A controller's front needs eleven keys and ten lamps that let no hose water in. A press should take 2 to 5 N.

Datum: centre of the recess floor in the case front, x and y as seen from the rear, z toward the operator. The recess is 133 x 178.5 mm, 2.5 deep, with 2 mm corners. A rib round the window stands in it, 53 x 81 with 4.5 mm corners, centred at (-14, 0).

Holes in the floor under the keys: 17 mm at x 40, y ±12, ±36, ±60; 12 mm at (-14, 64) and 14 mm from it each way. Behind each is a switch button, 3.5 mm across, top at z -4.9, which gives at 1.6 N and moves 0.25 mm.

Light pipes end flush with the floor at x 28 beside the six large keys, and at y -54, x -26, -18, -10 and -2.

Quantity: 20,000 a year.

One unbroken mat does the sealing, so no key needs a seal of its own. Translucent silicone flexes and lets the lamps through. It is compression moulded, with a flat back between the keys that can be bonded all over.

The mat is 1 mm thick, with 0.2 mm of play at the recess and the window's rib. Each key is a solid cap, 14 or 9 mm across and 4 mm thick, in a ring of web 1.5 mm wide and 0.6 mm thick. The web lies over the floor's hole, so the cap sinks freely until the switch stops it. The cap's top is level with the recess's rim, 1.5 mm above the mat.

A stem tapering to 6 mm ends 0.3 mm short of the button, so a resting key never holds its switch down. The whole stroke is 0.55 mm. I estimate 3.5 to 4.3 N a press, to be tested.

Over each light pipe the mat thins to 0.6 mm under a raised lens of 0.3 mm.

The part in CadQuery (millimetres):

```python
"""Keypad. Here z is 0 at the recess's rim and grows away from the operator; the recess floor is at z 2.5."""

import cadquery as cq

PLAY = 0.2  # between moulded faces
FASCIA_W, FASCIA_L, FASCIA_Z = 133, 178.5, 2.5  # recess for keypad and window
BOARD_T = 1.6
BOARD_TOP = 16
BOARD_Z = BOARD_TOP - BOARD_T
MAT_T, WEB_T, WEB_W, CAP_T, STEM_D, STEM_GAP = 1, 0.6, 1.5, 4, 6, 0.3
MODE_X, MODE_PITCH, MODE_D, MODE_LAMP_X = 40, 24, 14, 28
MENU_Y, MENU_PITCH, MENU_D = 64, 14, 9
STATUS_Y = -54
STATUS_PITCH = 8
LAMP_D = 3
LCD_X = -14
WINDOW_W = 50
WINDOW_L = 78
WINDOW_R = 3
WINDOW_RIB = 1.2
WINDOW_PLAY = 0.3
SWITCH_H = 7
MODE_YS = [MODE_PITCH * (2.5 - i) for i in range(6)]
KEYS = {name: (MODE_X, y, MODE_D) for name, y in zip(("stop", "manual", "auto", "start", "generator", "mains"), MODE_YS)}
KEYS |= {name: (LCD_X + i * MENU_PITCH, MENU_Y + j * MENU_PITCH, MENU_D)
         for name, i, j in (("up", -1, 0), ("left", 0, 1), ("set", 0, 0), ("right", 0, -1), ("down", 1, 0))}
LAMPS = [(MODE_LAMP_X, y) for y in MODE_YS] + [(LCD_X + STATUS_PITCH * (i - 1.5), STATUS_Y) for i in range(4)]


def window_outline(more=0):
    return cq.Sketch().rect(WINDOW_W + 2 * more, WINDOW_L + 2 * more).vertices().fillet(WINDOW_R + more)


face = FASCIA_Z - MAT_T
window = (
    cq.Workplane("XY", origin=(LCD_X, 0, face))
    .placeSketch(window_outline(WINDOW_PLAY + WINDOW_RIB + PLAY))
    .extrude(MAT_T)
)
keypad = (
    cq.Workplane("XY", origin=(0, 0, face))
    .rect(FASCIA_W - 2 * PLAY, FASCIA_L - 2 * PLAY)
    .extrude(MAT_T)
    .edges("|Z")
    .fillet(2)
    .cut(window)
)
# Each key is a thick cap in a thin web; it sinks freely into the shell until its switch stops it
for x, y, d in KEYS.values():
    web = cq.Workplane("XY", origin=(x, y, face + WEB_T)).circle(d / 2 + WEB_W).extrude(MAT_T)
    cap = cq.Workplane("XY", origin=(x, y, 0)).circle(d / 2).extrude(CAP_T)
    stem = cq.Solid.makeCone(
        STEM_D / 2 + 1, STEM_D / 2, BOARD_Z - SWITCH_H - STEM_GAP - CAP_T, pnt=cq.Vector(x, y, CAP_T)
    )
    keypad = keypad.cut(web).union(cap).union(stem)
keypad = keypad.faces("<Z").edges().fillet(0.5)
# The lamps shine through thin spots
keypad = keypad.cut(
    cq.Workplane("XY", origin=(0, 0, face + WEB_T)).pushPoints(LAMPS).circle(LAMP_D / 2).extrude(MAT_T)
)
for x, y in LAMPS:
    keypad = keypad.union(cq.Solid.makeCone(LAMP_D / 2, LAMP_D / 2 + 0.3, 0.3, pnt=cq.Vector(x, y, face - 0.3)))

result = keypad
```
